Front half of a toy drone's tilting camera head, 100,000 a year. It should look like a proper round-lens camera and weigh very little. Origin: where lens axis and tilt axis cross; z forward, y up, x across.

The rear half meets it at z = 0, with an outline x ±19.5, y −17.4 to 19.9, and a 23 mm wide pivot housing out to x = −27. The camera board, 34 x 32 mm, has its front face at z = 5. Two 1.7 mm screws come through it from behind at (14.2, −12) and (−14.2, 14), reaching z = 10.5. The lens tube is 9 mm across to z = 21.8, then 6 mm to 23.2.

Half of the pivot is here: a 6 mm stub from x = −27.5 to −22.8, a washer bearing at −22.8, and a 6 x 1.5 mm O-ring seated at −27.35, to be squeezed 0.2 mm. A 2.9 mm stop pin at y = 7.1, z = 2.95 must touch when level. The ground is 39 mm below the axis.

I mould this in ABS with walls of about 1 mm, drawn straight forward off its core. The split at z = 0 runs through the tilt axis, so each half forms half of the pivot bore and the head closes round the stub.

The long lens needs cover anyway, so the barrel does the styling too: 31 mm across, out to z = 24, with a slightly smaller bezel over the last 4 mm. At 45° down it still clears the ground by more than 12 mm. A 6.4 mm opening lets the lens nose through.

Two bosses reach back to z = 5, so the same screws clamp the board and close the head. At the pivot a web gives the washer its face. Left solid, it would make a lump of 4.2 mm with the end wall, four times the other walls, which would sink on the outside of the housing and hold up every shot. So the web, 11 mm wide, has a slot at x = −24.4, cored from z = 0 up to the housing's outer wall. It is 9 mm wide and 1.2 mm thick at its mouth, and draft narrows it to 1 mm thick at its end; that leaves about 1 mm behind the O-ring, under the washer and at each side, and 2 mm in the end wall round the O-ring's pocket. The slot's core can't thin those 2 mm, because the O-ring's seat is in its way. They may still sink a little, but on a face that the stub's bracket hides, and as cooling time goes with the square of the thickness, they need under a quarter of the lump's. The sides stay: hung from the outer wall alone, the washer's face would bend and the O-ring would lose its squeeze. A pocket leaves the O-ring 1.3 mm of its 1.5 mm cord, and the edge of a small window at z = 4.4 meets the stop pin when the camera is level.

The model, in FreeCAD:

```python
"""Camera front."""

import math
import FreeCAD as App
import Part
from FreeCAD import Vector

DRAFT = 0.6
BLEND, ROOT_BLEND = 0.5, 0.3  # inside corners of the aircraft: between walls; at the root of a rib or boss
PILOT = 1.3
BOSS = 3.8
TILT_RANGE = 45
HEAD_HALF, HEAD_LOW, HEAD_HIGH, HEAD_DEPTH, HEAD_WALL = 19.5, -17, 19.5, 13.5, 1.05
BARREL_D, BARREL_OUT, BEZEL_L, BEZEL_STEP, DRUM_R, DRUM_END = 31, 24, 4, 0.5, 11.5, -27
MODULE_Z = 4
MODULE_SCREWS = [(14.2, -12), (-14.2, 14)]
BRACKET_FACE = -27.5
STUB_D = 6
STUB_L = 4.7
STOP_R = 7.7
STOP_D = 2.9
RING_CORD, RING_SEAT, RING_SQUEEZE, RING_POCKET = 1.5, 0.15, 0.2, 9.3  # O-ring 6 x 1.5


def tan(degrees):
    return math.tan(math.radians(degrees))


def rectangle(x0, x1, y0, y1, z, r=0.0):
    """A rectangular wire at the height z; r rounds its corners."""
    if not r:
        return Part.makePolygon([Vector(x0, y0, z), Vector(x1, y0, z), Vector(x1, y1, z), Vector(x0, y1, z), Vector(x0, y0, z)])
    up = Vector(0, 0, 1)
    return Part.Wire([
        Part.makeLine(Vector(x0 + r, y0, z), Vector(x1 - r, y0, z)),
        Part.makeCircle(r, Vector(x1 - r, y0 + r, z), up, 270, 360),
        Part.makeLine(Vector(x1, y0 + r, z), Vector(x1, y1 - r, z)),
        Part.makeCircle(r, Vector(x1 - r, y1 - r, z), up, 0, 90),
        Part.makeLine(Vector(x1 - r, y1, z), Vector(x0 + r, y1, z)),
        Part.makeCircle(r, Vector(x0 + r, y1 - r, z), up, 90, 180),
        Part.makeLine(Vector(x0, y1 - r, z), Vector(x0, y0 + r, z)),
        Part.makeCircle(r, Vector(x0 + r, y0 + r, z), up, 180, 270),
    ])


def peg(x, y, root, tip, d, draft=DRAFT):
    """A round boss or hole, d across at its tip."""
    h, base, axis = abs(tip - root), Vector(x, y, root), Vector(0, 0, tip - root)
    return Part.makeCone(d / 2 + h * tan(draft), d / 2, h, base, axis) if draft else Part.makeCylinder(d / 2, h, base, axis)


def rib(x0, x1, y0, y1, root, tip, r=0.0, draft=DRAFT, edge=0.0):
    """A rib, block or pocket with these sizes at its tip; r rounds its corners and edge its tip."""
    more = abs(tip - root) * tan(draft)
    wide = rectangle(x0 - more, x1 + more, y0 - more, y1 + more, root, r + more if r else 0)
    solid = Part.makeLoft([wide, rectangle(x0, x1, y0, y1, tip, r)], True, True)
    return solid.makeFillet(edge, [e for e in solid.Edges if abs(e.CenterOfMass.z - tip) < 1e-4]) if edge else solid


def turned(*profile):
    """A body of revolution about z, from (radius, height) or (radius, height, corner radius)."""
    points = [Vector(p[0], 0, p[1]) for p in profile]
    corners = []  # where each corner starts and ends, and its arc
    for i, p in enumerate(profile):
        point = points[i]
        if len(p) == 2:
            corners.append((point, point, None))
            continue
        u = (points[i - 1] - point).normalize()
        v = (points[(i + 1) % len(points)] - point).normalize()
        half_angle = u.getAngle(v) / 2
        middle = (u + v).normalize()
        start = point + u * (p[2] / math.tan(half_angle))
        end = point + v * (p[2] / math.tan(half_angle))
        top = point + middle * (p[2] / math.sin(half_angle) - p[2])
        corners.append((start, end, Part.Arc(start, top, end).toShape()))
    section = []
    for i, (start, end, arc) in enumerate(corners):
        if arc:
            section.append(arc)
        section.append(Part.makeLine(end, corners[(i + 1) % len(corners)][0]))
    return Part.Face(Part.Wire(section)).revolve(Vector(0, 0, 0), Vector(0, 0, 1), 360)


def cross_pin(x0, x1, d, y=0.0, z=0.0):
    return Part.makeCylinder(d / 2, abs(x1 - x0), Vector(min(x0, x1), y, z), Vector(1, 0, 0))


def pivot_profile(*points):
    """A body of revolution about the tilt axis, from (radius, x)."""
    return turned(*points).rotated(Vector(0, 0, 0), Vector(1, 1, 1), 120)


def camera_half(side):
    """The box and half of the pivot's drum, for the front (1) or the back (-1)."""
    box = lambda less: rib(less - HEAD_HALF + 0.4, HEAD_HALF - 0.4 - less, HEAD_LOW + less, HEAD_HIGH - less, 0, side * (HEAD_DEPTH - less), 3.5 - less, 1.5, 1.6 - less)
    half = Part.makeBox(80, 80, 40, Vector(-40, -40, -40 * (side > 0)))
    inner = BRACKET_FACE + STUB_L
    stop = STOP_R * math.sin(math.radians(TILT_RANGE / 2)) + STOP_D / 2
    drum = pivot_profile((0, DRUM_END - 0.15), (DRUM_R, DRUM_END + 0.15, 0.6), (DRUM_R, -15), (0, -15))
    shell = drum.cut(half).fuse(box(0)).removeSplitter()
    hollow = pivot_profile((0, DRUM_END + HEAD_WALL), (DRUM_R - HEAD_WALL, DRUM_END + HEAD_WALL + 0.35), (DRUM_R - HEAD_WALL, -14), (0, -14))
    shell = shell.cut([box(HEAD_WALL), hollow.cut(rib(DRUM_END, inner, -5.5, 5.5, side * DRUM_R, 0)).cut(half)]).removeSplitter()
    # the stub's bearing, the pocket from which the friction ring presses the head square against the washer, the window that limits the tilt,
    # and the slot that cores out the web under the washer, as far as the drum's wall
    return shell.cut([cross_pin(-30, -20, STUB_D + 0.2), cross_pin(-30, BRACKET_FACE + RING_SEAT + RING_CORD - RING_SQUEEZE, RING_POCKET),
                      rib(-30, DRUM_END + 2, STOP_R - 2.1, STOP_R + 1.7, -side, side * stop),
                      rib(inner - 2.1, inner - 1.1, -4.4, 4.4, -side, side * DRUM_R).common(hollow)]).removeSplitter()


r, bezel, face = BARREL_D / 2, BARREL_D / 2 - BEZEL_STEP, BARREL_OUT
front = camera_half(1)
barrel = turned((0, HEAD_DEPTH - 0.5), (r, HEAD_DEPTH - 0.5), (r - 0.1, face - BEZEL_L), (bezel, face - BEZEL_L), (bezel - 0.1, face - 1.6, 1), (r - 2.4, face),
                (7, face), (6.6, face - 0.8), (5.6, face - 0.8), (5.4, face - 0.3), (4.6, face - 0.3), (4.4, face - 0.8), (0, face - 0.8))
front = front.fuse(barrel).removeSplitter()
# the corner between the barrel and the box
front = front.makeFillet(BLEND, [e for e in front.Edges if abs(e.CenterOfMass.z - HEAD_DEPTH) < 0.05
                                 and all(abs(math.hypot(v.X, v.Y) - r) < 0.05 for v in e.Vertexes)])
front = front.cut([turned((0, 8), (r - 0.9, 8), (r - 1.1, face - BEZEL_L - 1), (bezel - 1, face - BEZEL_L - 0.6), (bezel - 1.1, face - 2), (r - 2.8, face - HEAD_WALL), (7.8, face - HEAD_WALL), (7.2, face - 1.8), (0, face - 1.8)),
                   peg(0, 0, 20, face, 6.4, 0)]).removeSplitter()
for x, y in MODULE_SCREWS:
    front = front.fuse(peg(x, y, HEAD_DEPTH - 0.5, MODULE_Z + 1, BOSS)).removeSplitter()
    root = Vector(x, y, HEAD_DEPTH - HEAD_WALL)
    front = front.makeFillet(ROOT_BLEND, [e for e in front.Edges if e.CenterOfMass.distanceToPoint(root) < 0.01])
front = front.cut([peg(x, y, 0, MODULE_Z + 7, PILOT, 0) for x, y in MODULE_SCREWS]).removeSplitter()

result = front
Part.show(result)
```
